Three parallel struts carry the front section of a telescope and slide to shorten it: 9,000 a year.

Measure from the lower face of the guide, with the telescope at working length. The guide is 46 mm long with a 25.5 mm bore. In it, 18 mm up, a sprung 6 mm ball presses on the strut with 26 N and must click into place whichever way the strut is turned. A second, lighter click is wanted with the strut pushed down 50 mm. At the top, a socket of 25.35 mm bore takes the strut from 361 mm to its floor at 393 mm. An M22 x 1 plug enters each end by 10 mm: a stop that seats on the guide's lower face, and a knob that draws the strut into the socket.

The side load is 20 N per strut, with both ends held. The strut should bend by less than 0.2 mm. It lives in dew and is handled in the dark.

The two bores call for a 25 mm outside diameter, and the stop and socket floor for 393 mm of length. I use drawn 6061-T6 tube with a 2 mm wall. Its 21 mm bore is already the tapping size for M22 x 1, so the ends only need 12 mm of thread.

Since the ball must catch at any rotation, the catches are grooves right round the tube, of 2.5 mm radius. The main one is 18 mm from the lower end and 0.5 mm deep. The ball rests on its edges and leaves at 30 degrees. The second is 50 mm higher and only 0.3 mm deep, so it lets go more easily. The lower end narrows to 24 mm over 1.5 mm, to lead it into the guide.

Bending over the free 315 mm is 20 x 315³ / (12 x 69,000 x 9,628) = 0.08 mm. Even at the shallow groove, the full end moment gives only 5 MPa. Black anodising resists dew and wear.

The part in CadQuery (millimetres):

```python
"""Strut."""

import cadquery as cq

RING_H = 16
MOUTH = 107
CAGE_END = 441
STRUT_D = 25
STRUT_WALL = 2
GUIDE_L = 46
LATCH_IN = 28
GUIDE_END = MOUTH - RING_H - GUIDE_L
SOCKET_FLOOR = 3
STRUT_L = CAGE_END - SOCKET_FLOOR - GUIDE_END
DETENT_R, DETENT_DEPTH, LIGHT_DEPTH, DETENT_STEP, STRUT_LEAD = 2.5, 0.5, 0.3, 50, 0.5  # ring grooves; the ball leaves the main one at 30 degrees and the light one at 23

STRUT_BORE = STRUT_D - 2 * STRUT_WALL
DETENTS = {GUIDE_L - LATCH_IN: DETENT_DEPTH, GUIDE_L - LATCH_IN + DETENT_STEP: LIGHT_DEPTH}  # the light one shortens the tube for a binocular viewer
THREAD_D, THREAD_L = 22, 12  # M22 x 1 in both ends; its core is the bore

strut = (
    cq.Workplane("XZ")
    .polyline([
        (THREAD_D / 2, 0),
        (STRUT_D / 2 - STRUT_LEAD, 0),
        (STRUT_D / 2, 3 * STRUT_LEAD),
        (STRUT_D / 2, STRUT_L),
        (THREAD_D / 2, STRUT_L),
        (THREAD_D / 2, STRUT_L - THREAD_L),
        (STRUT_BORE / 2, STRUT_L - THREAD_L),
        (STRUT_BORE / 2, THREAD_L),
        (THREAD_D / 2, THREAD_L),
    ])
    .close()
    .revolve(360, (0, 0, 0), (0, 1, 0))
)

for z, depth in DETENTS.items():
    groove = (
        cq.Workplane("XZ")
        .moveTo(STRUT_D / 2 + DETENT_R - depth, z)
        .circle(DETENT_R)
        .revolve(360, (0, 0, 0), (0, 1, 0))
    )
    strut = strut.cut(groove)

result = strut
```
